When a spraying drone is folded, each outer arm must be held so that it cannot swing out while the aircraft is carried or tilted. The part turns on an upright M3 bolt through a fixed boss, 9 mm across and 39 mm high, centred on the arm's height. The parked arm is a level carbon tube of 30 mm diameter. Its axis passes 54 mm from the bolt, square to the line between them, and a 36 mm clamp on the tube begins 6.9 mm to one side of that line. The tube must go in sideways by hand, stay put against the arm's own weight of 10 N, and come out with a pull by hand. In flight the part swings 142° out of the way. It works outdoors, among chemicals; 18,000 are needed a year.

A spring jaw does this without a second moving piece. It is moulded in unfilled nylon: the jaws are strained by an estimated 2.4% at each snap, too near the breaking strain of a glass-filled grade.

Two jaws, 2.6 mm thick, follow the 30 mm tube past its widest point and leave a mouth of 26 mm, so each must give way by 2 mm. Their flared tips guide the tube in. I expect 13 to 22 N of holding force against the 10 N asked; that has to be tested.

The part is 10 mm wide, which leaves 1.9 mm to the tube's clamp. At the other end two 4.3 mm ears straddle the boss with 0.2 mm of room at each. Between ears and jaws, pockets from both sides leave a 2.4 mm web with ribs.

It is moulded flat, with draft from its middle plane to both faces, and the 3.1 mm bolt holes are drilled afterwards in a jig.

The part in build123d (millimetres):

```python
"""Parking clip."""

import math
from build123d import *

HINGE_R, PIVOT_Y = 328, 22      # fold pivot: along the arm and beside it
FOLD = 112
DRAFT = 0.6
TUBE_D = 30
CLIP_AT, CLIP_W, CLIP_EAR_Z, CLIP_JAW, CLIP_BARB = (2, -33), 10, (19.7, 24), 2.6, 2
CLIP_ANGLE = FOLD - 150         # square to the parked tube


def lean(height, angle=DRAFT):
    """How far a drafted wall of this height leans in."""
    return abs(height) * math.tan(math.radians(angle))


def turned(point, angle):
    c, s = math.cos(math.radians(angle)), math.sin(math.radians(angle))
    return (point[0] * c - point[1] * s, point[0] * s + point[1] * c)


def inset(points, by):
    """The outline moved inward, with mitred corners."""
    area = sum(a[0] * b[1] - a[1] * b[0] for a, b in zip(points, [*points[1:], points[0]]))
    moved = []
    for k, p in enumerate(points):
        before, here, after = (Vector(q[0], q[1]) for q in (points[k - 1], p, points[(k + 1) % len(points)]))
        u, v = (here - before).normalized(), (after - here).normalized()
        shift = Vector(-u.Y - v.Y, u.X + v.X) * (math.copysign(1, area) * by / (1 + u.dot(v)))
        moved.append((p[0] + shift.X, p[1] + shift.Y))
    return moved


def outline(points, z=0, on=Plane.XY, corner=0):
    """A sketch through the points at height z over a plane, with rounded corners if wanted."""
    face = Face(Wire.make_polygon([(x, y, z) for x, y in points]))
    return on * (face.fillet_2d(corner, face.vertices()) if corner else face)


def stacked(points, levels, on=Plane.XY, corner=0):
    """A solid through levels (height, inset) of one outline."""
    if corner:
        return Solid.make_loft([outline(inset(points, by), z, on, corner - by).outer_wire() for z, by in levels], ruled=True)
    return faceted([[(*p, z) for p in inset(points, by)] for z, by in levels], on)


def faceted(rings, on=Plane.XY):
    sides = [[a[k - 1], a[k], b[k], b[k - 1]] for a, b in zip(rings, rings[1:]) for k in range(len(a))]
    return on * Solid(Shell([Face(Wire.make_polygon(f)) for f in (rings[0], *sides, rings[-1])])).fix()


def drafted(points, z0, z1, widest=0, angle=DRAFT, on=Plane.XY, corner=0):
    """An extrusion from z0 to z1 whose walls lean in from the height at which it is widest."""
    return stacked(points, [(z, lean(z - widest, angle)) for z in sorted({z0, min(max(widest, z0), z1), z1})], on, corner)


def spun(profile, on=Plane.XY):
    """A profile (radius, height) revolved about the normal of a plane."""
    return on * Solid.revolve(Face(Wire.make_polygon([(r, 0, h) for r, h in profile])), 360, Axis.Z)


def pin(d, z0, z1, at=(0, 0), widest=None, angle=DRAFT, on=Plane.XY):
    """A round boss or core pin; with widest, it is drafted from that height."""
    levels = [z0, z1] if widest is None else sorted({z0, min(max(widest, z0), z1), z1})
    radii = [(d / 2 - (0 if widest is None else lean(z - widest, angle)), z) for z in levels]
    return on * (Pos(*at) * spun([(0, z0), *radii, (0, z1)]))


def cut(*solids):
    add(list(solids), mode=Mode.SUBTRACT)


FOLDED = Pos(HINGE_R, PIVOT_Y) * Rot(0, 0, FOLD) * Pos(0, -PIVOT_Y)
CLIP_SEAT = Pos(HINGE_R + CLIP_AT[0], CLIP_AT[1]) * Rot(0, 0, CLIP_ANGLE)
CLIP_REACH = ((Rot(0, 0, 60) * CLIP_SEAT).inverse() * FOLDED).position.X       # pivot to the parked tube's axis


def clip_side(by, y):
    """The clip's outline: a fork at the pivot, and two jaws that flare at their tips."""
    c, r, (low, high) = CLIP_REACH, TUBE_D / 2, CLIP_EAR_Z
    barb = math.degrees(math.asin((r - CLIP_BARB) / r))
    grip, back = (Vector(c, 0) + Vector(*turned((radius, 0), barb)) for radius in (r + by, r + CLIP_JAW - by))
    flare, crown = Vector(*turned((12 - by, 0), 33)), Vector(c, 0) + Vector(*turned((r + CLIP_JAW - by, 0), 125))
    upper = [Edge.make_line(a, b) for run in ([(6 + by, 0), (6 + by, low + by), (by, low + by), (by, high - by), (16, high - by)], [back, back + flare, grip + flare, grip]) for a, b in zip(run, run[1:])]
    upper += [Edge.make_spline([Vector(16, high - by), Vector(33, 16 - by), crown], [Vector(1, 0), Vector(1, 0.2)]),
              Edge.make_three_point_arc(crown, (c, r + CLIP_JAW - by), back), Edge.make_three_point_arc(grip, (c, r + by), (c - r - by, 0))]
    return Plane.XZ * (Pos(0, 0, y) * Wire([*upper, *(e.mirror(Plane.XZ) for e in upper)]))


moulded = False

half, (low, high) = CLIP_W / 2, CLIP_EAR_Z
cells = [[(8.5, 1), (19, 1), (19, 10), (8.5, 10)], [(8.5, 12), (19, 12), (19, 21), (8.5, 21)], [(21, 1), (36, 1), (37.5, 7.5), (40.5, 12.5), (32, 13.5), (21, 20)]]
with BuildPart() as clip:
    add(Solid.make_loft([clip_side(lean(y, 1), y) for y in (-half, 0, half)], ruled=True))
    add([pin(CLIP_W - 0.4, z0, z1) for z0, z1 in ((low + 0.1, high - 0.1), (0.1 - high, -low - 0.1))])
    cut(*(drafted([(x, s * z) for x, z in cell], y0, y1, end, 2, Plane.XZ) for cell in cells for s in (1, -1) for y0, y1, end in ((1.2, 6, half), (-6, -1.2, -half))))
    if not moulded:
        cut(pin(3.1, -30, 30))

result = clip.part
```
